Two cables enter a motor's terminal box with their plugs already on, so the seal round them has to part at the cables' middle. This is the lower half; the upper half meets it at height 35.5.

Heights are from the box's mounting face, sideways positions from its centreline. The motor cable is 15 mm thick, at +12.5; the feedback cable is 9 mm, at −18. The seal lies in a pocket 53.5 wide at its mouth and 3.3 deep, and a flat metal plate screwed over the pocket presses it in. Below, it stands on a foam gasket at height 11.5. Behind it the pocket has a ledge 2.5 wide at the sides, and a sill up to height 16.

Boxes are shipped and stored without cables and must be tight to IP64 then too. Expect oil mist and cleaning agents. 2,000 a year.

Nitrile rubber stands oil and moulds easily in this flat shape, in a tool that parts at the inner face. The piece is 53.5 wide and 24.2 high.

It is 4 thick in a pocket of 3.3, so the plate squeezes it by 0.7 and it presses on ledge and sill. Its top edge stands at 35.7, 0.2 above the split. If the upper half does the same, they nip each other by 0.4 and the joint between the cables closes.

The half-round openings are 14 and 7.5 across, so they grip the 15 and 9 mm cables by 0.5 and 0.75 a side. They go only 3 deep. A membrane 1 thick is left at the inner face and keeps the box shut until a cable is fitted, when the fitter cuts it out. No loose blanking plug can get lost.

The model, in build123d:

```python
"""Lower half of the cable seal, drawn flat: x is sideways, y is the height above the box's mounting face, and z runs inward from the outer face."""

from build123d import *

BOX_WIDTH = 76
GASKET_SQUEEZED = 1.3
BASE_TOP = 10.2
HOOD_BOTTOM = BASE_TOP + GASKET_SQUEEZED
TUNNEL_WIDTH = 48.5
TUNNEL_Z = (16, 45)
CABLE_SEAL_LEDGE = 2.5
CABLE_SEAL = 4
CABLE_GRIP = 1
MEMBRANE, SEAL_NIP = 1, 0.4  # a membrane shuts each opening until a cable is fitted; the seal's halves press on each other
ENTRY_SPLIT = 35.5
ENTRIES = [(12.5, 16), (-18, 9.5)]  # sideways position and diameter of the metal plate's holes for motor cable and feedback cable
UP = (Align.CENTER, Align.CENTER, Align.MIN)


def tunnel_outline(grow=0):
    """The cables' way through the neck, open below; grown, it is the cable seal's seat."""
    with BuildSketch() as outline:
        RectangleRounded(TUNNEL_WIDTH + 2 * grow, TUNNEL_Z[1] + grow, 4 + grow, align=(Align.CENTER, Align.MIN))
    return outline.sketch


low = HOOD_BOTTOM
high = ENTRY_SPLIT + SEAL_NIP / 2

with BuildPart() as seal:
    with BuildSketch():
        add(tunnel_outline(CABLE_SEAL_LEDGE))
        with Locations((0, low)):
            Rectangle(BOX_WIDTH, high - low, align=(Align.CENTER, Align.MIN), mode=Mode.INTERSECT)
    extrude(amount=CABLE_SEAL)
    for y, d in ENTRIES:
        with Locations((y, ENTRY_SPLIT)):
            Cylinder(d / 2 - CABLE_GRIP, CABLE_SEAL - MEMBRANE, align=UP, mode=Mode.SUBTRACT)

result = seal.part
```
